This piece joins a servo motor of about 1.6 kg to a greased wheel reducer, and its inboard part sits in a plate bore of 82 mm that it must not touch; a slot 32 mm wide opens that bore to the plate's lower edge. Measured outboard from the motor's face, the motor has a 50 h7 pilot 3 mm long and four M5 screws on a 70 mm circle reaching 7.5 mm in; the reducer's end face is at 11 mm, with a 65 mm bore and four M4 threads on a 72 mm circle, and a 64 mm ring gear that must not creep out begins at 32 mm. The input shaft needs a 20 x 32 x 7 bearing at 14.5 mm and a 20 x 35 x 5 seal at 24.5 mm; its clamp sweeps 35 mm and has a 3 mm hexagon-socket screw at 7.5 mm, 11.5 mm off the axis, to be reached from the side, through that slot. Torque is 3.8 N m; joints must keep out dust and splashes; 800 a year.

Loads are small and alignment is everything, so this is one turned piece of 6061. Spigot, bearing seat and seal seat come from one chucking, and the outside is anodised.

The disc is 81.8 mm, clear of the plate's bore, and 11 mm thick. That gives the M5 screws 9 mm of thread and leaves room for sunk M4 heads. A 64.96 mm spigot centres the piece in the reducer and carries an O-ring groove. A second groove, 0.8 mm deep, seals the motor's face.

A snap-ring groove holds the bearing against its shoulder. Beyond the spigot a 63.2 mm nose runs on to 31.75 mm. It stops 0.25 mm from the ring gear, so the gear cannot work out of its seat, yet the screws still pull the disc down flat.

The clamp turns in a 37 mm chamber. A side hole, 4.2 mm for the key and tapped M5 at its mouth for a plug, lines up with the clamp screw.

The part in build123d (millimetres):

```python
"""Adapter."""

import math
from build123d import *

SLIP = 0.02
PILOT = 0.04
PITCH = {2.5: 0.45, 3: 0.5, 4: 0.7, 5: 0.8, 6: 1.0}
CLEARANCE = {2.5: 2.9, 3: 3.4, 4: 4.5, 5: 5.5, 6: 6.6}
COUNTERBORE = {4: 8, 5: 10, 6: 11}
INPUT_BEARING = (20, 32, 7)
INPUT_SEAL = (20, 35, 5)
GLAND_DEPTH = 1.2
GLAND_W = 2
THIN_GLAND_DEPTH = 0.8
THIN_GLAND_W = 1.3
STEP_D, ADAPTER_T = 82, 11
ADAPTER_D = STEP_D - 0.2
ADAPTER_PCD = 72
ADAPTER_SCREWS = 4
ADAPTER_THREAD = 4
ADAPTER_SINK = 4.5
SPIGOT_D, SPIGOT_END, ADAPTER_GLAND_AT, FACE_GLAND_D = 65, 18, 13, 54
COLLAR_AT = 3.5
COLLAR_W = 8
CLAMP_OFFSET = 11.5
CLAMP_SEAT = 5
CLAMP_AT = COLLAR_AT + COLLAR_W / 2
CLAMP_ROOM_D, PLUG_THREAD, PLUG_L, PLUG_SEAT, PLUG_SPOT_D = 37, 5, 5, 38, 5.6
INPUT_BEARING_AT, INPUT_SEAL_AT = 14.5, 24.5
SNAP_RING = (29.5, 33, 1.2)
SNAP_RING_AT = INPUT_BEARING_AT + INPUT_BEARING[2]
SUN_1_AT = 32
FIXED_RING_D = 64
MOTOR_PILOT_D, MOTOR_PILOT_H, MOTOR_PCD, MOTOR_THREAD, MOTOR_SCREW_L = 50, 3, 70, 5, 14
BODY_AT = 6.5


def polar(r, angle):
    return r * math.cos(math.radians(angle)), r * math.sin(math.radians(angle))


def circle_of(pcd, count, start=0):
    return [polar(pcd / 2, start + 360 * k / count) for k in range(count)]


MOTOR_SCREWS = circle_of(MOTOR_PCD, 4, 45)


def section(corners, datum=0):
    """The (radius, z) outline of a turned piece from its corners: (diameter, station) or (diameter, station, chamfer)."""
    points = [Vector(c[0] / 2, c[1] - datum) for c in corners]
    outline = []
    for k, (corner, here) in enumerate(zip(corners, points)):
        near = (points[k - 1], points[(k + 1) % len(points)])
        outline += [here + (p - here).normalized() * corner[2] for p in near] if len(corner) > 2 else [here]
    return [(round(p.X, 4), round(p.Y, 4)) for p in outline]


def upright(outline):
    with BuildSketch(Plane.XZ) as sketch:
        Polygon(*outline, align=None)
    return sketch.sketch


def gland(d, floor_d, at, width):
    """Corners of a groove in a diameter."""
    return [(d, at), (floor_d, at), (floor_d, at + width), (d, at + width)]


def tap_drill(thread):
    return round(thread - PITCH[thread], 2)


def stepped(*steps):
    """A hole from z = 0, up or down: each step is (diameter, the z at which it ends)."""
    outline, start = [(0, 0)], 0
    for d, end in steps:
        outline, start = outline + [(d / 2, start), (d / 2, end)], end
    with BuildPart() as hole:
        revolve(upright(outline + [(0, start)]), Axis.Z)
    return hole.part


SPIGOT_FIT_D, SPIGOT_GLAND_D, NOSE_END = SPIGOT_D - PILOT, SPIGOT_D - 2 * GLAND_DEPTH, SUN_1_AT - 0.25
INPUT_SEAL_END, SNAP_SLOT = INPUT_SEAL_AT + INPUT_SEAL[2], SNAP_RING[2] + 0.1
PILOT_SEAT_D = MOTOR_PILOT_D + SLIP  # G7, on the frame's h7 pilot
ADAPTER_SECTION = section([
    (PILOT_SEAT_D, 0, 0.5), (ADAPTER_D, 0, 0.4), (ADAPTER_D, ADAPTER_T, 0.3), (SPIGOT_FIT_D, ADAPTER_T),
    *gland(SPIGOT_FIT_D, SPIGOT_GLAND_D, ADAPTER_GLAND_AT, GLAND_W), (SPIGOT_FIT_D, SPIGOT_END, 0.6), (FIXED_RING_D - 0.8, SPIGOT_END),
    (FIXED_RING_D - 0.8, NOSE_END, 0.3), (FIXED_RING_D - 4, NOSE_END), (FIXED_RING_D - 4, INPUT_SEAL_END), (INPUT_SEAL[1], INPUT_SEAL_END, 0.5), (INPUT_SEAL[1], INPUT_SEAL_AT),
    (INPUT_BEARING[1], INPUT_SEAL_AT, 0.4), *gland(INPUT_BEARING[1], SNAP_RING[1], SNAP_RING_AT, SNAP_SLOT)[::-1],
    (INPUT_BEARING[1], INPUT_BEARING_AT), (INPUT_BEARING[1] - 3.5, INPUT_BEARING_AT), (INPUT_BEARING[1] - 3.5, INPUT_BEARING_AT - 1.5),
    (CLAMP_ROOM_D, INPUT_BEARING_AT - 1.5), (CLAMP_ROOM_D, MOTOR_PILOT_H + 0.5), (PILOT_SEAT_D, MOTOR_PILOT_H + 0.5)])
MOTOR_TAP, PLUG_TAP = MOTOR_SCREW_L - BODY_AT + 1.5, PLUG_L + 1.5

with BuildPart() as adapter:
    revolve(upright(ADAPTER_SECTION), Axis.Z)
    with BuildSketch():  # groove of the O-ring under the motor's face
        Circle((FACE_GLAND_D + THIN_GLAND_W) / 2)
        Circle((FACE_GLAND_D - THIN_GLAND_W) / 2, mode=Mode.SUBTRACT)
    extrude(amount=THIN_GLAND_DEPTH, mode=Mode.SUBTRACT)
    with Locations(*circle_of(ADAPTER_PCD, ADAPTER_SCREWS)):
        add(stepped((COUNTERBORE[ADAPTER_THREAD], ADAPTER_SINK), (CLEARANCE[ADAPTER_THREAD], ADAPTER_T)), mode=Mode.SUBTRACT)
    with Locations(*MOTOR_SCREWS):
        add(stepped((MOTOR_THREAD, MOTOR_TAP), (tap_drill(MOTOR_THREAD), ADAPTER_T)), mode=Mode.SUBTRACT)
    with Locations(Location((CLAMP_OFFSET, PLUG_SEAT, CLAMP_AT), (90, 0, 0))):  # the key's way to the clamp screw, from +Y, which points down at the plate's slot
        add(stepped((PLUG_SPOT_D, -CLAMP_SEAT)), mode=Mode.SUBTRACT)
        add(stepped((PLUG_THREAD, PLUG_TAP), (tap_drill(PLUG_THREAD), PLUG_SEAT - CLAMP_SEAT)), mode=Mode.SUBTRACT)

result = adapter.part
```
